Upper half of the sealed camera head on a robot mower. Coordinates: x rearward from the nose, y from the middle, z from the lawn, mm.

- Closes a metal base whose rim is 146 wide from x 217 to 315 and 126 wide at x 436. The rim's height is 274 at x 217 and rises 1 in 10. It is 3 thick, but 4.4 in front, to reach under a wall that stands behind the window. A 1.5 foam gasket lies between.
- Base posts with screw holes: (280, ±58, 298), (385, ±52, 298). Lugs inside the rear wall: y ±52, z 308.5.
- Three lenses, 14 across, at y 0 and ±50, z 294; a lamp at y 25. A clear window, 2.6 thick, is bonded in front, flush at x 217.
- A visor above leaves room to z 328 in front, falling rearward from x 290. Its bosses end at (268, ±25, 316) and (318, ±34, 316).
- A touch board, 70 x 56, at x 378 hangs through the roof under a bonded panel.
- Antennas stick under the roof. Hose jets. 20,000 a year.

Antennas under the roof rule out metal, so this half is PC-ABS, injection moulded with 3 mm walls. The rim follows the base's slope and stops 1 mm above it, which squeezes the 1.5 mm gasket by a third.

The front wall stands 2.6 mm back, so the bonded window ends flush. Behind it each lens has a round opening a little over 20 mm across, and the lamp one of 18 x 14 mm. A slide in the tool forms them, and a second one the rear screw seats.

Four bosses come down to the base's posts and take screws from below. Two more screws enter the lugs through the rear wall, in 7 mm seats that leave room for a seal under each head. The roof dips into four wells where the visor's bosses end, so the visor is screwed from inside and shows no heads. The opening for the touch board is 75 x 61 mm, about 2.5 mm clear all round, and the bonded panel closes it.

CAD program (CadQuery, mm):

```python
"""Head housing."""

import math
import cadquery as cq


def whole(half):
    """A plan from the corners of its right half."""
    return [*half, *((c[0], -c[1], *c[2:]) for c in reversed(half) if c[1])]


WALL = 3
DRAFT = 1
RIB_DRAFT = 0.6
BOSS = 7.4
PILOT = 2.8
SMALL_CLEAR = 3.3
HEAD_FRONT = 217
HEAD_REAR = 436
HEAD = whole([(HEAD_FRONT, 73, 12), (315, 73, 200), (HEAD_REAR, 63, 10)])
HEAD_SEAM_Z, HEAD_SEAM_SLOPE = 274, 0.1
VISOR_TOP, VISOR_SHOULDER = [(150, 331), (290, 331, 900), (500, 314.5)], 23
VISOR_PLAN, VISOR_BASE, VISOR_DRAFT = whole([(170, 81), (320, 81, 1500), (470, 70)]), 262, 3
PANEL_X = 378
VISOR_SCREWS, VISOR_SEAT_Z = [(268, 25), (318, 34)], 316
HOOD_GAP = 3.4
WINDOW_THICK = 2.6
HEAD_GASKET_GAP = 1
HEAD_SCREWS = [(280, 58), (385, 52)]
HEAD_POST_Z = 298
HEAD_REAR_SCREW, REAR_SEAT_X, REAR_CLEAR = (52, 308.5), HEAD_REAR - 1.3, 2.6  # y and z; for 2.2 thread-forming screws
CAMERA_Z = 294
CAMERA_YS = (-50, 0, 50)
LAMP_Y = 25
TOUCH_SIZE = (70, 56)


def lean(height, angle=DRAFT):
    return abs(height) * math.tan(math.radians(angle))


def both(points):
    """Each (x, y, ...) on the right and on the left flank."""
    return [(p[0], side * p[1], *p[2:]) for p in points for side in (1, -1)]


def grown(corners, grow):
    """The corners (u, v, radius) of a convex outline, moved outward by grow."""
    points = [cq.Vector(c[0], c[1]) for c in corners]
    turn = math.copysign(1, sum(a.cross(b).z for a, b in zip(points, points[1:] + points[:1])))
    moved = []
    for k, corner in enumerate(corners):
        before = (points[k] - points[k - 1]).normalized()
        after = (points[(k + 1) % len(points)] - points[k]).normalized()
        at = points[k] + (before + after).cross(cq.Vector(0, 0, turn)) * (grow / (1 + before.dot(after)))
        moved.append((at.x, at.y, corner[2] + grow if len(corner) > 2 else 0))
    return moved


def rounded(plane, corners, grow=0.0):
    """A closed outline through corners (u, v, radius), moved outward by grow."""
    corners = grown(corners, grow)
    points = [cq.Vector(u, v) for u, v, _ in corners]
    sketch = plane
    for k, (at, (_, _, radius)) in enumerate(zip(points, corners)):
        before = (at - points[k - 1]).normalized()
        after = (points[(k + 1) % len(points)] - at).normalized()
        half = math.acos(min(before.dot(after), 1)) / 2
        reach = radius * math.tan(half)
        start = at - before * reach
        sketch = sketch.lineTo(start.x, start.y) if k else sketch.moveTo(start.x, start.y)
        if radius:
            middle = at + (after - before).normalized() * (radius / math.cos(half) - radius)
            end = at + after * reach
            sketch = sketch.threePointArc((middle.x, middle.y), (end.x, end.y))
    return sketch.close()


def prism(corners, z0, z1, grow, draft):
    """An outline, grown by so much at z0, that narrows toward z1 by the draft angle."""
    start = rounded(cq.Workplane("XY", origin=(0, 0, z0)), corners, grow)
    return rounded(start.workplane(offset=z1 - z0), corners, grow - lean(z1 - z0, draft)).loft(ruled=True)


def boss(x, y, root, tip, d, draft=RIB_DRAFT):
    """A round boss, d across at its tip."""
    height = root - tip
    return cq.Solid.makeCone(
        d / 2, d / 2 + lean(height, draft), abs(height), cq.Vector(x, y, tip), cq.Vector(0, 0, math.copysign(1, height))
    )


def pilot(x, y, mouth, end, d=PILOT, draft=RIB_DRAFT):
    """A cored hole for a thread-forming screw, d across at its mouth."""
    return boss(x, y, mouth, end, d - 2 * lean(end - mouth, draft), draft)


def hood(depth):
    """The visor's outside, or what lies depth under it."""
    profile = [(VISOR_TOP[0][0], 200), *VISOR_TOP, (VISOR_TOP[-1][0], 200)]
    roof = rounded(cq.Workplane("XZ"), profile, -depth).extrude(100, both=True)
    return (
        prism(VISOR_PLAN, VISOR_BASE, 345, -depth, VISOR_DRAFT)
        .intersect(roof)
        .edges()
        .filter(lambda e: e.BoundingBox().zmin > 305 and abs(e.Center().y) > 50 and e.BoundingBox().xlen > 5)
        .fillet(VISOR_SHOULDER - depth)
    )


def roof_z(x):
    (_, _), (crest, top, _), (rear, low) = VISOR_TOP
    return top - max(x - crest, 0) * (top - low) / (rear - crest)


def seam_z(x):
    return HEAD_SEAM_Z + (x - HEAD_FRONT) * HEAD_SEAM_SLOPE


def below_seam(lift=0.0):
    return (
        cq.Workplane("XZ")
        .polyline([(150, 200), (500, 200), (500, seam_z(500) + lift), (150, seam_z(150) + lift)])
        .close()
        .extrude(120, both=True)
    )


def head_plan(front):
    """The head's outline, with its front moved so far back."""
    return whole([(HEAD_FRONT + front, *HEAD[0][1:]), *HEAD[1:3]])


def housing_walls(t, front=WINDOW_THICK):
    return prism(head_plan(front), HEAD_SEAM_Z - 6, 335, 0.2 - t, RIB_DRAFT)


def form(t):
    body = housing_walls(t).intersect(hood(HOOD_GAP + t))
    for x, y in both(VISOR_SCREWS):
        body = body.cut(cq.Workplane(obj=boss(x, y, 340, VISOR_SEAT_Z - t, 7.4 + 1.7 * t, DRAFT)))
    return body


housing = form(0).cut(form(WALL)).cut(below_seam(HEAD_GASKET_GAP))

post_limit = hood(HOOD_GAP + 1.5)
for x, y in both(HEAD_SCREWS):
    post = cq.Workplane(obj=boss(x, y, 335, HEAD_POST_Z, BOSS)).intersect(post_limit)
    housing = housing.union(post)
for x, y in both(HEAD_SCREWS):
    housing = housing.cut(cq.Workplane(obj=pilot(x, y, HEAD_POST_Z, roof_z(x) - 10.5)))

visor_holes = (
    cq.Workplane("XY", origin=(0, 0, VISOR_SEAT_Z - 4))
    .pushPoints(both(VISOR_SCREWS))
    .circle(SMALL_CLEAR / 2)
    .extrude(5)
)
panel_opening = (
    cq.Workplane("XY", origin=(PANEL_X, 0, 305))
    .rect(TOUCH_SIZE[0] + 5, TOUCH_SIZE[1] + 5)
    .extrude(30)
    .edges("|Z")
    .fillet(4)
)
housing = housing.cut(visor_holes).cut(panel_opening)

# Through the housing's front wall, for the three cameras and the lamp.
lamp = cq.Workplane("YZ", origin=(HEAD_FRONT, LAMP_Y, CAMERA_Z)).rect(18, 14).extrude(7).edges("|X").fillet(4)
housing = housing.cut(lamp)
for y in CAMERA_YS:
    camera = cq.Solid.makeCone(21 / 2, 20 / 2, 7, cq.Vector(HEAD_FRONT, y, CAMERA_Z), cq.Vector(1, 0, 0))
    housing = housing.cut(cq.Workplane(obj=camera))

rear_points = [(side * HEAD_REAR_SCREW[0], HEAD_REAR_SCREW[1]) for side in (1, -1)]
rear_seats = cq.Workplane("YZ", origin=(REAR_SEAT_X, 0, 0)).pushPoints(rear_points).circle(7 / 2).extrude(4)
rear_holes = cq.Workplane("YZ", origin=(HEAD_REAR - 4.5, 0, 0)).pushPoints(rear_points).circle(REAR_CLEAR / 2).extrude(4)
housing = housing.cut(rear_seats).cut(rear_holes)

result = housing
```
